In each joint of a robot arm, a 12 mm steel tube turns with the output. Your hub sits on that tube and carries the magnetic disc that tells the joint's angle. 24,000 a year.

Heights are from the underside of a fixed plate:
- Ball bearing, 15 × 21 × 4, held by the plate: its inner ring sits from 0.3 to 4.3 above.
- Disc, 30 mm outside, 16 mm bore, 2 mm thick, bonded to the hub. The reading chip's face is 2.75 below the plate, and the gap to the disc must be 0.4.
- A circuit board lies 11 below in the smallest joint.

The hub turns at up to 180°/s and carries only the disc. For service, a technician must free it from the tube with a hand tool, from the side, so that plate, bearing and disc lift off together.

On the hub, the reading gap depends on one length, from the disc's shoulder to the bearing's. It is 5.45 mm, and both shoulders are turned in one setting, so no shim is needed. The disc's top then lies 3.15 mm under the plate, 0.4 mm from the chip.

The loads are tiny, so 6061 will do, and it turns quickly. The bore has 0.035 mm radial play on the tube, so the hub slides off by hand. The seats for disc and bearing are 0.015 mm under size on the radius, for bonding.

Below the disc, a collar 20 mm across and 5 mm long holds one radial M3 set screw, which locks the hub on the tube. The collar's wall of almost 4 mm gives the screw its thread. It ends 10.15 mm below the plate, which leaves 0.85 mm over the board in the smallest joint.

CAD program (OpenSCAD, mm):

```openscad
// Encoder hub. Carries the output's code disc in the rear plate's bearing, and its shoulders set the air gap. A set screw locks it on the cable tube:
// with that slack, plate, reading chip, bearing, hub and disc lift off as one.

$fn = 96;

LEAD_IN = 0.5;
SLIP = 0.035;
PILOT = 0.015;
TUBE_R = 6;
BOARD = 1.6;
FILM = 0.25;
CHIP = 0.9;
AIR_GAP = 0.4;
DISC_BORE_R = 8;
DISC_THICKNESS = 2;
HUB_R = 7.5;
HUB_BEARING_WIDTH = 4;
HUB_BEARING_AT = 0.3;
HUB_COLLAR_R = 10;
HUB_COLLAR = 5;
HUB_CHAMFER = 0.3;

DISC_AT = -FILM - BOARD - CHIP - AIR_GAP - DISC_THICKNESS;
HUB_TOP = HUB_BEARING_AT + HUB_BEARING_WIDTH;
HUB_SCREW_AT = DISC_AT - HUB_COLLAR / 2;
HUB_THREAD = 3;
HUB_THREAD_LENGTH = HUB_COLLAR_R - TUBE_R + 1.5;

eps = 0.01;

module encoder_hub() {
    bore_r = TUBE_R + SLIP;
    disc_r = DISC_BORE_R - PILOT;
    bearing_r = HUB_R - PILOT;
    bottom = DISC_AT - HUB_COLLAR;

    rotate_extrude()
        polygon([
            [bore_r, bottom + LEAD_IN],
            [bore_r + LEAD_IN, bottom],
            [HUB_COLLAR_R, bottom],
            [HUB_COLLAR_R, DISC_AT],
            [disc_r, DISC_AT],
            [disc_r, HUB_BEARING_AT],
            [bearing_r, HUB_BEARING_AT],
            [bearing_r, HUB_TOP - HUB_CHAMFER],
            [bearing_r - HUB_CHAMFER, HUB_TOP],
            [bore_r, HUB_TOP]
        ]);
}

// Set screw, through one side of the collar into the bore
module screw_hole() {
    translate([HUB_COLLAR_R + eps, 0, HUB_SCREW_AT])
        rotate([0, -90, 0])
            cylinder(d = HUB_THREAD, h = HUB_THREAD_LENGTH + eps);
}

difference() {
    encoder_hub();
    screw_hole();
}
```
